- Part: the door in a robot's back through which its battery is changed. It also stops the pack from rattling.
- Datum: the frame's rear face, on the centreline, level with the battery's floor; mm.
- Opening in the back shell: x = ±58, height −1 to 85, plus a tab of x = ±18 down to −11. Corners have a radius of 3.
- The back's outer surface lies about 26 behind the frame at height 41 and 30 at height 94.
- M3 threads in the frame face backward at x = ±20, height 79.2, and x = ±12, height −5.5.
- Battery: 112 wide, 74 high, 1.95 kg, its rear face 12 behind the frame. An 11 mm button at x = 0 and a 12 mm charging socket at x = −17, both at height 22, stand out 10 and must stay usable. Two pins in the floor stop the pack's front face. Its plug sits in a recess of the rear face, x = ±25 and height 48 to 64; from there two leads run up within x = ±5.4, as far as 7.3 behind the pack.
- Foam strips, 60 × 12 × 3, may be used against the pack.
- Load: up to 65 N from the pack in a landing.
- 100 a year.

The door continues the back's curve, so I print it in PA12 with a 2.5 mm skin and paint it to match. It is 115.2 mm wide and 95.2 mm high with its tab, which leaves 0.4 mm all round in the opening.

Holes of 14 and 15 mm give the button and the socket 1.5 mm of room on every side. The pack can be switched on and charged with the door closed.

Four 8 mm posts reach forward to the frame. Each leaves 4 mm under its screw head, so the screws clamp post to frame and don't bend the skin.

Two pads at x = ±36, each 12 × 60 mm, stand 2 mm behind the pack. A 3 mm foam strip on each is squeezed by 1 mm, which takes up the play. A 3 mm rib joins each pad to the skin and carries the pack's push.

The part in FreeCAD (millimetres):

```python
"""Battery door, in the robot's coordinates: x to its left, y backward, z up. The brief's datum lies at (0, 46, 206)."""

import math
import FreeCAD as App
import Part
from FreeCAD import Vector

WAIST_Z = 196
WALL = 2.5
CLEARANCE = {2.5: 2.9, 3: 3.4, 4: 4.5, 5: 5.5, 6: 6.6}
PLATE_T = 6.35
FLOOR_T = 10
FRAME_BACK = 46
SHELF_Z = 282
FLOOR_MID, SHELF_MID = WAIST_Z + 4.5, SHELF_Z + PLATE_T / 2
BATTERY = (112, 122, 74)
CHARGE_SOCKET = (-17, 22, 12)
BATTERY_FRONT = -64
FOAM = (12, 60, 3)
BATTERY_BUTTON = (11, 22, 10)
CHEST = [(130, -60, 60, -104, 56, (3.5, 2.4), 0), (190, -85, 85, -132, 66, (3.5, 2.3), 0), (247, -99, 99, -152, 72, (3.5, 2.3), 0), (300, -106, 106, -128, 76, (3.5, 2.2), 0),
         (345, -116, 116, -104, 74, (3.5, 2.3), 0), (385, -118, 118, -80, 67, (3.5, 2.25), 0), (410, -110, 110, -56, 54, (3, 2), 0), (421, -84, 84, -37, 46, (2.6, 2), 0), (431, -50, 50, -19, 36, (2.2, 2.2), 0)]
DOOR, DOOR_TAB, DOOR_RIB = (58, 205, 291), (18, 195), 36
FLOOR_TOP = WAIST_Z + FLOOR_T


def spline(points, ways):
    """A smooth cubic edge through points at parameters 0, 1, 2..., with the derivatives ways at its ends."""
    last = len(points) - 1
    slopes = [ways[0]] + [Vector(0, 0, 0)] * (last - 1) + [ways[1]]
    for _ in range(40):
        for i in range(1, last):
            slopes[i] = ((points[i + 1] - points[i - 1]) * 3 - slopes[i - 1] - slopes[i + 1]) * 0.25
    after = [p + s * (1 / 3) for p, s in zip(points, slopes)]
    before = [p - s * (1 / 3) for p, s in zip(points, slopes)]
    poles = [points[0], after[0], *(after[i] * 2 - before[i + 1] for i in range(1, last)), before[last], points[last]]
    curve = Part.BSplineCurve()
    curve.buildFromPolesMultsKnots(poles, [4] + [1] * (last - 1) + [4], [float(k) for k in range(last + 1)], False, 3)
    return curve.toShape()


def section(z, x0, x1, y1, n, mid):
    """The back half of the outline across Z at z: x0 to x1 wide at y = mid, and back to y1. n: 2 an ellipse, 3 full, 6 nearly square."""
    x, half, high = (x0 + x1) / 2, (x1 - x0) / 2, y1 - mid
    fine = []
    for k in range(201):
        t = k * math.pi / 200
        rise = abs(math.sin(t)) ** (2 / n) if 0 < k < 200 else 0
        fine.append((x + half * math.copysign(abs(math.cos(t)) ** (2 / n), math.cos(t)), mid + high * rise))
    run = [0]
    for p, q in zip(fine, fine[1:]):
        run.append(run[-1] + math.dist(p, q))
    points = [Vector(*fine[0], z)]
    for k in range(1, 12):
        s = run[-1] * k / 12
        i = max(j for j in range(200) if run[j] <= s)
        f = (s - run[i]) / (run[i + 1] - run[i])
        points.append(Vector(*(p + (q - p) * f for p, q in zip(fine[i], fine[i + 1])), z))
    points.append(Vector(*fine[-1], z))
    ways = [Vector(0, way * run[-1] / 12, 0) for way in (1, -1)]
    return Part.Wire([spline(points, ways), Part.makeLine(points[-1], points[0])])


def even(rows):
    """Rows at even steps, on curves that pass through the given ones and never overshoot them."""
    flat = [(*r[:5], r[5][0], r[6]) for r in rows]
    steps = [math.hypot(b[0] - a[0], max(abs(v - u) for u, v in zip(a[1:5], b[1:5]))) for a, b in zip(flat, flat[1:])]
    rates = [[(v - u) / h for u, v in zip(a, b)] for a, b, h in zip(flat, flat[1:], steps)]
    slopes = [rates[0], *([2 * p * q / (p + q) if p * q > 0 else 0 for p, q in zip(a, b)] for a, b in zip(rates, rates[1:])), rates[-1]]
    out, count = [], min(max(round(sum(steps) / 15), 8), 24)
    for i in range(count):
        s, k = i * sum(steps) / (count - 1), 0
        while k < len(steps) - 1 and s > steps[k]:
            s, k = s - steps[k], k + 1
        t, h = s / steps[k], steps[k]
        out.append([(1 + 2 * t) * (1 - t) ** 2 * a + t * (1 - t) ** 2 * h * p + t * t * (3 - 2 * t) * b + t * t * (t - 1) * h * q for a, b, p, q in zip(flat[k], flat[k + 1], slopes[k], slopes[k + 1])])
    return out


def body(rows, wall=0.0):
    """The back half of a smooth solid through rows. With wall: the room inside it, which runs past open ends."""
    past = 1 if wall else 0
    if wall:
        near = [(rows[max(k - 1, 0)], rows[min(k + 1, len(rows) - 1)]) for k in range(len(rows))]
        rows = [(r[0], *(r[i] + wall * math.hypot(1, (b[i] - a[i]) / (b[0] - a[0])) * (1 if i % 2 else -1) for i in range(1, 5)), *r[5:]) for r, (a, b) in zip(rows, near)]
    first, last = (rows[0][0] - past, *rows[0][1:]), (rows[-1][0] + past, *rows[-1][1:])
    rows = even([first, *rows[1:-1], last])
    return Part.makeLoft([section(z, x0, x1, y1, n, mid - past) for z, x0, x1, y0, y1, n, mid in rows], True, False, False, 8)


def pillars(places, start, end, diameter):
    return [Part.makeCylinder(diameter / 2, abs(end - start), at + along * min(start, end), along) for at, along in places]


def screw_tubes(places, grip, head=7):
    """Holes for screws whose heads lie grip short of the places and whose points go on along them."""
    return pillars(places, -grip - 1, 1, CLEARANCE[3]) + pillars(places, -grip - 150, -grip, head)


def door_outline(gap=0.0):
    """The door's outline as a block from y = 40 to 100."""
    (half, low, high), (tab, foot) = DOOR, DOOR_TAB
    panel = Part.makeBox(2 * (half - gap), 60, high - low - 2 * gap, Vector(gap - half, 40, low + gap))
    panel = panel.makeFillet(3 - gap, [e for e in panel.Edges if e.BoundBox.YLength > 59])
    tongue = Part.makeBox(2 * (tab - gap), 60, low - foot + 10, Vector(gap - tab, 40, foot + gap))
    tongue = tongue.makeFillet(3 - gap, [e for e in tongue.Edges if e.BoundBox.YLength > 59 and e.CenterOfMass.z < foot + gap + 1])
    return panel.fuse(tongue).removeSplitter()


def door_screws():
    return [(Vector(way * x, FRAME_BACK, z), Vector(0, -1, 0)) for x, z in ((20, SHELF_MID), (12, FLOOR_MID)) for way in (1, -1)]


def door_pads():
    """Where two foam strips press the pack against its stops."""
    return [Vector(way * DOOR_RIB, BATTERY_FRONT + BATTERY[1] + 2, FLOOR_TOP + BATTERY[2] / 2) for way in (1, -1)]


room = body(CHEST, WALL)
room = room.cut(pillars(door_screws(), -60, 0, 8))
for pad in door_pads():
    strip = Part.makeBox(FOAM[0], WALL, FOAM[1], pad - Vector(FOAM[0] / 2, 0, FOAM[1] / 2))
    rib = Part.makeBox(3, 40, FOAM[1], pad - Vector(1.5, 0, FOAM[1] / 2))
    room = room.cut(strip.fuse(rib))

outline = door_outline(0.4)
for x, z, d in ((0, BATTERY_BUTTON[1], BATTERY_BUTTON[0]), CHARGE_SOCKET):
    outline = outline.cut(Part.makeCylinder((d + 3) / 2, 80, Vector(x, 30, FLOOR_TOP + z), Vector(0, 1, 0)))

part = body(CHEST).cut(room).common(outline)
part = part.cut(screw_tubes(door_screws(), 4, 6))

result = part.removeSplitter()
Part.show(result)
```
